Your part closes the vacuum side of a pressure sensor for good. Datum: the top rim of the sensor's ring, 45 mm bore, 49 mm outside, alloy 625. Up is outward; x and y are from the axis.

- Inside, a wave spring, 44.5 x 36.5 mm, stands on a seat at -2.9. The cover must hold it at 1.9 mm high, where it pushes with 320 N.
- Two electrical feedthroughs, 6.45 mm across, at (0, 0) and (16, 0). Their 7.8 mm rims rest on the outer face.
- Three posts with feet 3.95 mm across and 1.5 mm long, on a 19 mm radius at 30°, 150° and 270°.
- A pump-out tube, 4 mm outside, at (9, 14.5).
- A getter cup with a 9.8 mm foot, over a screen 9.5 x 0.2 mm, at (-14, -7). Both it and the tube must open into the vacuum.

Outside is air at 80 °C. All joints are brazed or welded and must hold vacuum for years. 1,500 a year.

The cover is alloy 625 like the ring it is welded to, so the two grow together. It is turned, then the off-centre holes are milled.

A spigot 44.9 mm across and 1 mm deep centres it in the ring and puts its inner face at -1.0, which leaves the spring its 1.9 mm. The plate is 3.5 mm thick in all. Taken as a plain plate resting on its edge, it bows about 2 µm under the atmosphere, far too little to change the spring's push.

The feedthrough holes are 6.5 mm, for a thin braze gap. The post holes are blind, 4 mm across and 1.8 mm deep, so they add no leak path. The pump tube sits in a pocket 4.1 mm across and 2.6 mm deep over a 2.5 mm port. The getter's well is 9.9 mm across and 1.2 mm deep, over a 3 mm port that the screen covers.

CAD program (CadQuery, mm):

```python
"""Reference cover. z = 0 is its inner face, so the ring's top rim, the brief's datum, is at z = 1; up is outward."""

from math import cos, radians, sin
import cadquery as cq

EDGE = 0.3  # chamfer on ends that enter a bore
CAPSULE_D = 49
RING_R_IN = 15
RING_R_OUT = 17
CONTACTS = [(0, 0), ((RING_R_IN + RING_R_OUT) / 2, 0)]
CAP_SPIGOT, CAP_T, CAP_SPIGOT_D = 1, 3.5, 44.9
BRAZE_PLAY = 0.05
EYELET_HOLE = 6.5
PUMP_AT = (9, 14.5)
PUMP_D = 4
PUMP_SOCKET = 2.6
PUMP_PORT = 2.5
GETTER_AT = (-14, -7)
GETTER_PORT = 3
WELL_D = 9.9
WELL_DEPTH = 1.2
POST_HOLE = 4
POST_FOOT = 1.5
POSTS = [(19 * cos(radians(a)), 19 * sin(radians(a))) for a in (30, 150, 270)]


cover = (
    cq.Workplane("XY")
    .circle(CAP_SPIGOT_D / 2)
    .extrude(CAP_SPIGOT)
    .faces("<Z")
    .chamfer(EDGE)
    .faces(">Z")
    .workplane(origin=(0, 0, 0))
    .circle(CAPSULE_D / 2)
    .extrude(CAP_T - CAP_SPIGOT)
)

cover = (
    cover.faces(">Z")
    .workplane(origin=(0, 0, 0))
    .pushPoints(CONTACTS)
    .hole(EYELET_HOLE)
    .pushPoints(POSTS)
    .hole(POST_HOLE, POST_FOOT + EDGE)
    .pushPoints([PUMP_AT])
    .cboreHole(PUMP_PORT, PUMP_D + 2 * BRAZE_PLAY, PUMP_SOCKET)
    .pushPoints([GETTER_AT])
    .cboreHole(GETTER_PORT, WELL_D, WELL_DEPTH)
)

result = cover
```
